Screw terminals stand at 7.5 mm pitch on a rail; this part closes each from above. Datum: screw axis, rail top. The wire enters in front.

- Rail: front face 11 mm behind, 2 mm thick, 10.5 mm deep. Behind it, a through cell 6.1 mm wide, 3 mm deep.
- Lower housing: joint 3 mm down on the left, 7 mm on the right, from 7.2 mm in front to 5 mm behind. Its key, on the right 9.5 mm behind, must be held from moving forward.
- Clamp: 5.6 x 5 mm, rising to 6.5 mm. Its 4.8 mm screw head rises to 12.5 mm and stays captive.
- Upright tab: centred 9.4 mm behind, top at 11.5 mm; its receptacle measures 4.3 x 8.4 mm.
- A number plate clips on, visible from the front and above.
- Wire pull: 50 N, 20° upward.
- Fingers kept out; fitted by hand, without tools.
- 220,000 a year.

Snapping on by hand needs a springy plastic, and live parts need a flame-retardant one: PA6 V0, from a multi-cavity mould. The hood is 7.4 mm wide, with side walls of about 0.7 mm round the clamp.

A tongue 5.8 mm wide runs down the cell and hooks a barb 0.8 mm under the rail. It tapers from 2.7 to 1.8 mm, and bending it past the rail strains it by under 3%. A lifted wire turns the barb further under. The forward 47 N, borne 10.5 mm down, bends the root to 70 MPa, so damp parts need a test.

A 3.8 mm driver hole above the screw keeps the 4.8 mm head in, with the lip at 12.8 mm. The 4.5 x 8.9 mm shaft admits the receptacle but no finger, and the tab ends 4.5 mm below its mouth. A rib about 1.2 mm thick stands in front of the lower housing's key. The front slopes at 52° and has a socket for the number plate.

The part in CadQuery (millimetres):

```python
"""Terminal hood. Upper half of a pole's housing: its skirt lies on the rail's face, and its tongue runs through the rail's cell."""

import cadquery as cq
from math import radians, tan

DRAFT = 0.5
SLOPE = tan(radians(DRAFT))
STACK = 66.6
RAIL_Y = STACK / 2 + 7
RAIL_H = 10.5
RAIL_T = 2
POLE_Y = RAIL_Y + 11
POLE_W, ROOM_W, SLOT_W, PLAY = 7.4, 5.9, 3, 0.1
BACK = 15
TOP = 16
SHOULDER = 13
SKIRT = -12.5
SPLIT_REAR = 5
SPLIT_FRONT = -7.2
SPLIT_Z = {-1: -3, 1: -7}  # too thin for a lap, one wall runs on past the cage: 9 of creepage from cage to cage
BOSS_W, BOSS_FRONT, DRIVER_HOLE, PIP_D, PIP_H = 6.2, -3.4, 3.8, 1.8, 0.25
SHAFT_Y, SHAFT_W, SHAFT_D = 9.4, 4.5, 8.9
MARKER_ANGLE = 52
RAIL_FACE = POLE_Y - RAIL_Y
NOSE_Z = SHOULDER - (BOSS_FRONT - SPLIT_FRONT) * tan(radians(MARKER_ANGLE))
TONGUE_W, TONGUE_L, TONGUE_ROOT, TONGUE_TIP, HOOK, HOOK_Z = 5.8, 13, 2.7, 1.8, 0.9, -RAIL_H - 0.15
KEY_Y = 9.4
LIP_Z = 4
SOCKET_W = 4
SOCKET_Y = (-6.25, -3.85)
CATCH_Z = 5.5
CAGE_D = 5
CAGE_T = 1
CAGE_ROOF = 1.1
PLY_GAP = 0.2
SCREW_L = 7
HEAD_D = 4.8
HEAD_H = 2.2
TAB_W = 6.3
TAB_T = 0.8
TAB_X = -1.3
TAB_Z = 3.5
BAR_R = 0.8
KNEE = (5.15, 8)
CAGE_TOP = CAGE_ROOF + 2 * CAGE_T + PLY_GAP
CHAMBER_Y = CAGE_D / 2 + 1.5 * PLAY
HEAD_Z = TAB_T + SCREW_L
BACK_OUT = CAGE_TOP - TAB_T + 3 * PLAY  # the screw leaves its thread and spins free before its head meets the hood's lip


def pocket(width, y0, y1, floor, depth, x=0):
    """A drafted hollow that opens upward from its floor, or downward if depth is negative."""
    length, growth = abs(y1 - y0), 2 * abs(depth) * SLOPE
    return (cq.Workplane("XY", origin=(x, (y0 + y1) / 2, floor))
            .rect(width, length)
            .workplane(offset=depth)
            .rect(width + growth, length + growth)
            .loft())


def bore(radius, floor, depth):
    """A round drafted hollow on the screw's axis, which widens away from its floor."""
    return (cq.Workplane("XY", origin=(0, 0, floor))
            .circle(radius)
            .workplane(offset=depth)
            .circle(radius + abs(depth) * SLOPE)
            .loft())


def slab(width, *corners, sides=(-1, 1)):
    """A side view (y, z) made into a slab, drafted to each side from x = 0."""
    view = cq.Workplane("YZ").polyline(corners).close().val()
    flank = view.offset2D(-width / 2 * SLOPE, "intersection")[0]
    body = cq.Workplane("YZ")
    for side in sides:
        end = flank.moved(cq.Location((side * width / 2, 0, 0)))
        body = body.union(cq.Solid.makeLoft([view, end]))
    return body


def hood_hollows():
    """Those that open upward (tab shaft, marker socket, driver hole), and those that open downward."""
    lip, ceiling, deep = HEAD_Z + HEAD_H + BACK_OUT, TAB_T + PLAY, TOP - SKIRT
    shaft, heel = SHAFT_Y - SHAFT_D / 2, SHAFT_Y + TAB_W / 2 + 2 * PLAY
    slit = (-SLOT_W / 2, TAB_X + TAB_T + BAR_R)
    driver = bore(DRIVER_HOLE / 2, lip, TOP)
    head = bore(HEAD_D / 2 + 2 * PLAY, lip, -lip)
    up = [pocket(SHAFT_W, shaft, shaft + SHAFT_D, TAB_Z - PLAY, deep), pocket(SOCKET_W, *SOCKET_Y, CATCH_Z, deep), driver]
    rooms = ((ROOM_W, SPLIT_FRONT - 1, KNEE[1] + 2 * PLAY, ceiling),  # the bar's leg
             (ROOM_W, SPLIT_FRONT - 1, 0, LIP_Z),  # the base's funnel
             (ROOM_W, -CHAMBER_Y, CHAMBER_Y, HEAD_Z - 2 * PLAY),  # the cage
             (SLOT_W, 0, RAIL_FACE, ceiling),  # the solder tail
             (SOCKET_W, SPLIT_FRONT - 1, SOCKET_Y[1], CATCH_Z))  # the marker's barb
    down = [pocket(width - 2 * (z - ceiling) * SLOPE, y0, y1, z, -deep) for width, y0, y1, z in rooms]
    return up, [*down, pocket(ROOM_W / 2, KEY_Y, RAIL_FACE, ceiling, -deep, ROOM_W / 4),  # the base's key
                pocket(slit[1] - slit[0] - PLAY, shaft, heel - PLAY / 2, TAB_Z - PLAY, -deep, sum(slit) / 2), head]


rail, tongue = RAIL_FACE - PLAY, RAIL_FACE + RAIL_T + PLAY
hood = cq.Workplane("XY")
for side, seam in SPLIT_Z.items():
    hood = hood.union(
        slab(POLE_W, (BACK, 0), (BACK, TOP), (SPLIT_REAR - 1, TOP), (SPLIT_REAR - 1, SHOULDER), (BOSS_FRONT, SHOULDER),
             (SPLIT_FRONT, NOSE_Z), (SPLIT_FRONT, seam), (SPLIT_REAR, seam), (SPLIT_REAR, SKIRT), (rail - 0.5, SKIRT),
             (rail, SKIRT + 1), (rail, 0), sides=[side]))
hood = hood.union(
    slab(BOSS_W, (SPLIT_REAR, SHOULDER - 1), (SPLIT_REAR, TOP), (BOSS_FRONT, TOP), (BOSS_FRONT, SHOULDER - 1)))
# the tapered tongue snaps its barb under the rail from behind: lifting a wire presses it further in
hood = hood.union(
    slab(TONGUE_W, (tongue, TAB_Z), (tongue, HOOK_Z), (tongue - HOOK, HOOK_Z), (tongue - HOOK, HOOK_Z - 0.6),
         (tongue + PLAY, -TONGUE_L), (tongue + TONGUE_TIP - 0.5, -TONGUE_L), (tongue + TONGUE_TIP, HOOK_Z),
         (tongue + TONGUE_ROOT, 0), (tongue + TONGUE_ROOT, TAB_Z - 1), (BACK - PLAY, TAB_Z)))
hood = hood.union(cq.Solid.makeCone(PIP_D / 2 + PIP_H, PIP_D / 2 - PIP_H, 2 * PIP_H,
                                    cq.Vector(0, BACK - PIP_H, TOP / 2), cq.Vector(0, 1, 0)))  # pip
hollows = [hollow.val() for hollow in sum(hood_hollows(), [])]

result = cq.Workplane(obj=hood.val().cut(*hollows).clean())
```
